If the control fails, the elbow of a robot arm has to stop at a fixed point. This part stands on the inner face of an ear and runs in an annular groove of the link that turns beside it.

Datum: hinge axis, and the ear's inner face as z = 0, toward the link positive. The link's side lies at z 2.5 and the groove's floor at z 10. The groove has a mean radius of 43.5 and is 11.14 wide. A soft aluminium pad, 9 wide and 6.35 thick, lies on the floor at each end. The pads' faces leave 313° free, and the link must travel 281° between contacts.

The ear is cast aluminium, 10.5 thick. Once the link is in place, only the ear's outside can be reached, so the part enters lying in the groove. Contact force: 3 kN at the drive's peak with the load's weight, up to 9.6 kN in a crash, which the part must survive. 1,200 a year.

The free arc less the travel leaves 313 - 281 = 32° for the shoe. I make it a ring sector of that span, from 38.4 to 48.6 mm radius and 9.5 mm high, so it keeps 0.5 mm from the groove's walls and floor. Its ends are radial and meet the pads flat.

It is milled from C45 bar. In a crash the contact is about 9 x 5.9 mm, so 9.6 kN gives 180 MPa. The pad yields and the shoe doesn't.

Everything that holds it comes from outside the ear. A reamed hole of 6.02 mm at mid-span takes a hardened 6 mm pin, which slides in by hand and carries the force: 9,600 / 28.3 = 340 MPa in shear, and 170 MPa against the hole over the full height. Two M4 threads, 10.5° to each side, take screws that hold the shoe against the ear when the load tries to tip it.

CAD program (build123d, mm):

```python
"""J3 stop."""

import math
from collections import namedtuple
from types import SimpleNamespace as Sizes
from build123d import *

ARM_LENGTH = 305
ON_AXIS = ((0, 0),)
SLIDING = 0.02
LEAD_IN = 0.5
PITCH = {2: 0.4, 2.5: 0.45, 3: 0.5, 4: 0.7, 5: 0.8, 6: 1, 10: 1.5, 16: 1.5}  # M16 is a fine thread
OUTPUT_PIN = Sizes(d=4, head=6, length=12, sunk=5, collar=())  # its head seats on the link
UNIT_20 = Sizes(od=95, flange=8, pcd=84, screws=12, m=3, start=15, body=74, spigot=74, depth=25.5, top=15, output=19, out_from=2.3, out_d=62, out_pcd=46,
                out_angles=[22.5 + 45 * k for k in range(8)], pins=(0,), pin=OUTPUT_PIN, out_m=4, out_depth=6, shaft=26, in_d=34, in_end=-31.5, in_pcd=27.5, bore=21, grams=(938, 276, 95))
MOTOR_200 = Sizes(watts=200, torque=0.64, square=54, corner=34, body=59, stack=18, length=84, cap=40, pilot=44, pcd=60, m=4, shaft=11, reach=20, socket=19, grams=(950, 230))
Ball = namedtuple("Ball", "bore od width ball balls")
BEARING_50 = Ball(50, 65, 7, 3.75, 26)
J3_BELT = Sizes(pitch=5, length=410, width=9, driven=27, driver=19, at=10.3, start=-2, end=15.2)


def ring(pcd, angles, centre=(0, 0)):
    """Spots on a bolt circle."""
    return [(centre[0] + pcd / 2 * math.cos(math.radians(a)), centre[1] + pcd / 2 * math.sin(math.radians(a))) for a in angles]


def corners(u0, u1, v0, v1, r):
    """The four corner circles of a rounded rectangle."""
    return [(u0 + r, v0 + r, r), (u1 - r, v0 + r, r), (u1 - r, v1 - r, r), (u0 + r, v1 - r, r)]


def pitch_radius(belt, teeth):
    return teeth * belt.pitch / math.tau


def centres(belt):
    """The distance between the pulleys of an endless belt."""
    large, small = pitch_radius(belt, belt.driven), pitch_radius(belt, belt.driver)
    free = belt.length - math.pi * (large + small)
    return (free + math.sqrt(free ** 2 - 8 * (large - small) ** 2)) / 4


J3_MOTOR_Y = 21
J3 = Sizes(z=ARM_LENGTH, unit=UNIT_20, bearing=BEARING_50, belt=J3_BELT, motor=MOTOR_200, motor_face=34, motor_seat=(31.3, 30.3),
           motor_at=(J3_MOTOR_Y, ARM_LENGTH - math.sqrt(centres(J3_BELT) ** 2 - J3_MOTOR_Y ** 2)),
           radius=53, face=41.5, floor=46.5, seat=52, side=39, fork=(41.2, 202, 8.2), hole=55, pocket={1: 39, -1: 36.5}, channel={1: 27, -1: 28}, channel_floor={1: 46.5, -1: 46.5},
           lanes=[(45, corners(-22, 10, 155, 203, 6.5)), (45, corners(-18, 10, 129.5, 170, 6.5)), (40.5, corners(-18, 10, 129.5, 160, 6.5))],
           pcd=66, cup=80, cup_hole=50, journal=72, journal_pcd=64, journal_bore=43,
           stop=Sizes(radius=43.5, angle=25, span=32, width=11.14, depth=7.5, pad=Sizes(width=9, t=6.35, length=11), pin=(6, 20), pins=(0,), m=4, screw=12, pcd=87, screws=(-10.5, 10.5)),
           swing=(-125, 155), clamp=(11, 228), anchor=18, cover_from=125, cover_screws=[(-42.5, 310), (22, 342), (43, 253), (-26, 237), (47, 200), (-21, 150)])
STOP = Sizes(beyond=0.5, room=0.5, pad_play=0.05, pad_corner=0.5, head_room=0.5)  # degrees past the range; round the shoe; round a pad


def at(side, height, spot=(0, 0)):
    """A place whose z looks out of one side, such as "-X"; spot lies on the two other axes."""
    k, origin, normal = "XYZ".index(side[1]), list(spot), [0, 0, 0]
    origin.insert(k, height)
    normal[k] = int(side[0] + "1")
    return Plane(origin, x_dir=(1, 0, 0) if k else (0, 1, 0), z_dir=normal).location


def tangents(circles):
    """The direction from each circle's centre to the tangent that leads on to the next circle."""
    return [math.atan2(b[1] - a[1], b[0] - a[0]) - math.acos((a[2] - b[2]) / math.dist(a[:2], b[:2])) for a, b in zip(circles, [*circles[1:], circles[0]])]


def hull(circles):
    """The face stretched round circles (u, v, radius), which are listed anticlockwise."""
    def rim(circle, way):
        return Vector(circle[0] + circle[2] * math.cos(way), circle[1] + circle[2] * math.sin(way))

    if len(circles) == 1:
        return Face(Wire.make_circle(circles[0][2], Plane((*circles[0][:2], 0))))
    ways, edges = tangents(circles), []
    for circle, after, start, end in zip(circles, [*circles[1:], circles[0]], [ways[-1], *ways], ways):
        edges.append(Edge.make_three_point_arc(rim(circle, start), rim(circle, start + (end - start) % math.tau / 2), rim(circle, end)))
        edges.append(Edge.make_line(rim(circle, end), rim(after, end)))
    return Face(Wire(edges))


def arc_slot(centre, radius, start, sweep, width):
    angles = (start, start + sweep / 2, start + sweep)
    outer, inner = ring(2 * radius + width, angles, centre), ring(2 * radius - width, angles, centre)
    first, _, last = ring(2 * radius, angles, centre)
    return Face(Wire([Edge.make_three_point_arc(*points) for points in (
        outer, (outer[2], *ring(width, [start + sweep + 90], last), inner[2]), inner[::-1], (inner[0], *ring(width, [start - 90], first), outer[0]))]))


def prism(axis, face, start, end):
    plane, way = {"X": (Plane.YZ, Vector(1, 0, 0)), "Y": (Plane.XZ, Vector(0, 1, 0)), "Z": (Plane.XY, Vector(0, 0, 1))}[axis]
    return Solid.extrude(Pos(way * start) * (plane * face), way * (end - start))


def spun(axis, profile, spot=(0, 0)):
    """A solid of revolution through (radius, height) points."""
    return at("+" + axis, 0, spot) * Solid.revolve(Face(Wire.make_polygon([(r, 0, h) for r, h in profile])), 360, Axis.Z)


Cut = namedtuple("Cut", "name kind axis top floor size spots fine", defaults=[ON_AXIS, None])


def pitch_of(cut):
    return cut.fine or PITCH[cut.size]


def cutters(cut):
    """The solids that a feature takes away."""
    _, kind, axis, top, floor, size, spots, _ = cut
    way = 1 if top > floor else -1
    if kind in ("face", "pocket", "back pocket"):
        return [prism(axis, Pos(*spot) * hull(size), top, floor) for spot in spots]
    if kind in ("groove", "back groove"):
        return [prism(axis, arc_slot(spot, *size), top, floor) for spot in spots]
    if kind == "ring":
        profile = [(size[0] / 2, top), (size[1] / 2, top), (size[1] / 2, floor), (size[0] / 2, floor)]
    elif kind == "bore":
        profile = [(0, top), (size / 2 + LEAD_IN, top), (size / 2, top - way * LEAD_IN), (size / 2, floor), (0, floor)]
    elif kind == "bevel":
        profile = [(size / 2 - abs(top - floor), top), (size / 2 + 1, top), (size / 2 + 1, floor), (size / 2, floor)]
    elif kind == "ream":
        drilled, bottom = round(size - 0.2, 1) / 2, floor - way * 0.6
        profile = [(0, top), (size / 2 + 0.3, top), (size / 2, top - way * 0.3), (size / 2, floor), (drilled, floor), (drilled, bottom), (0, bottom)]
    elif kind == "tap":
        core, bottom = (size - pitch_of(cut)) / 2, floor - way * 2 * pitch_of(cut)
        profile = [(0, top), (size / 2, top), (size / 2, floor), (core, floor), (core, bottom), (0, bottom)]
    elif kind == "sink":
        profile = [(0, top), (size / 2, top), (size / 2, floor), (0, floor - way * size / 2)]
    else:
        profile = [(0, top), (size / 2, top), (size / 2, floor), (0, floor)]
    return [spun(axis, profile, spot) for spot in spots]


def machine(cuts):
    """Takes features out of the part that is being built."""
    add([solid for cut in cuts for solid in cutters(cut)], mode=Mode.SUBTRACT)


def stop_radii(stop):
    return stop.radius - stop.width / 2 + STOP.room, stop.radius + stop.width / 2 - STOP.room


def stop_height(joint):
    """Of a shoe over the ear's inner face."""
    return joint.face - joint.side + joint.stop.depth - STOP.room


def stop_cuts(joint):
    stop, top = joint.stop, stop_height(joint)
    return [Cut("screws", "tap", "Z", 0, top + 0.5, stop.m, ring(stop.pcd, stop.screws)),
            Cut("pins", "ream", "Z", 0, top + 0.5, stop.pin[0] + SLIDING, ring(2 * stop.radius, stop.pins))]


def shoe(joint):
    """Adds a stop's shoe to the part that is being built: the hinge is the z axis, and z = 0 is the ear's inner face."""
    inner, outer = stop_radii(joint.stop)
    with BuildSketch() as sector:
        Circle(outer)
        Circle(inner, mode=Mode.SUBTRACT)
        Polygon((0, 0), *ring(4 * outer, (-joint.stop.span / 2, joint.stop.span / 2)), align=None, mode=Mode.INTERSECT)
    extrude(sector.sketch, stop_height(joint))


joint = J3

with BuildPart() as stop:
    shoe(joint)
    machine(stop_cuts(joint))

result = stop.part
```
